- Fixed half of a latch that lets a sliding post pass on one lift and holds it on the next.
- Datum: the axis of a star on the post, with the post down. The star is 12 thick, 58 long and 30 wide, with a vee notch in each end, and turns between two lugs 12.8 apart.
- Going down, the post must tip an upright star, and lay a tipped one flat.
- Going up, a tipped star must lodge with its axis 40 above the datum. A flat one must be turned upright and pass.
- A star coming down from above must be righted.
- Held load: 1.5 kN.
- Room: a housing wall 49 in front, a base 86 below, the housing's top 114 above.
- Wet and dusty. One per product, 30 a year.

Catch and striker must keep their places relative to each other, so both are cut in one piece from 12 mm wear plate of 450 HB. The laser leaves stock on the two working areas, which are then milled.

The catch's nose stands 19.5 in front of the axis and 43.5 above it. An upright star, 15 to each side, passes by 4.5; a flat one, reaching 29, overlaps by 9.5 and is turned. Above the nose a ramp rights the star on its way down.

The striker's crest is 7 behind the axis and 17.5 below. Its top falls by 20° to the rear, to throw the star's tip outward.

A 12.7 mm spine joins the two. The held load pulls the nose up and bends the spine with 1.5 kN × 23 mm = 34 N·m. It also turns the star's upper tip against the face above the nose, with 1.16 kN at 105 above the spine's lower end, and the notch's slope pushes the nose forward with 0.27 kN at 83: another 144 N·m. Alone, the spine would see 178 N·m, about 550 MPa, half of the plate's yield of some 1,100 MPa. After 0.3 mm its upper end leans on the housing, which relieves it. Inner corners have a radius of 4. The foot is tapped M6 twice, so the cam can be replaced.

The model, in FreeCAD:

```python
"""Latch cam."""

from math import radians, tan

import FreeCAD as App
import Part
from FreeCAD import Vector

BRACKET_DROP = 18
LATCH_T = 8
HOUSING_FRONT = 150
HOUSING_T = 3
STAR_Y, STAR_Z, STAR_T = 98, 76, 12
CATCH_FRONT, CATCH_ABOVE, CATCH_FACE, CATCH_NOSE, CATCH_RAMP = 19.5, 43.5, 25, 1, (40, 108)  # from the star's axis
STRIKER_BACK, STRIKER_BELOW, STRIKER_W, STRIKER_H = 7, 17.5, 12, 22
STRIKER_SLOPE = 20  # throws the star's tip outward: it turns dry, up to a friction of 0.55
CAM_SPINE, CAM_PLAY, CAM_FILLET, CAM_SCREWS = 36, 0.3, 4, (-6, 36)  # under load the spine takes up its play and bears on the housing
CAM_SCREW = 6
CAM_TAP = 15
CAM_DRILL = 20
CAM_FOOT = -STAR_Z - BRACKET_DROP + LATCH_T
CAM_BACK = HOUSING_FRONT - HOUSING_T - STAR_Y - CAM_PLAY


def corners_near(shape, *places):
    middles = [Vector(x, y, STAR_T / 2) for x, y in places]
    return [e for e in shape.Edges if any(e.CenterOfMass.distanceToPoint(m) < 0.001 for m in middles)]


def cam_blank():
    """Round the star's axis, +x to the front: the striker below it, the catch above, and a ramp that rights the star as it comes down."""
    floor, heel, nose, crest = -STRIKER_BELOW - STRIKER_H, -STRIKER_BACK - STRIKER_W, (CATCH_FRONT, CATCH_ABOVE), (-STRIKER_BACK, -STRIKER_BELOW)
    inside = [(CAM_SPINE, CATCH_ABOVE), (CAM_SPINE, floor), (-STRIKER_BACK, floor)]
    points = [(heel, CAM_FOOT), (CAM_BACK, CAM_FOOT), (CAM_BACK, CATCH_RAMP[1]), CATCH_RAMP, (CATCH_FRONT, CATCH_ABOVE + CATCH_FACE), nose, *inside,
              crest, (heel, -STRIKER_BELOW - STRIKER_W * tan(radians(STRIKER_SLOPE)))]
    outline = Part.makePolygon([Vector(x, y, 0) for x, y in points + points[:1]])
    blank = Part.Face(outline).extrude(Vector(0, 0, STAR_T))
    blank = blank.makeFillet(CAM_FILLET, corners_near(blank, *inside))
    return blank.makeFillet(CATCH_NOSE, corners_near(blank, nose, crest))


cam = cam_blank()
for x in CAM_SCREWS:
    foot = Vector(x, CAM_FOOT, STAR_T / 2)
    cam = cam.cut(Part.makeCylinder(CAM_SCREW / 2, CAM_TAP, foot, Vector(0, 1, 0)))
    cam = cam.cut(Part.makeCylinder((CAM_SCREW - 1) / 2, CAM_DRILL, foot, Vector(0, 1, 0)))

result = cam
Part.show(result)
```
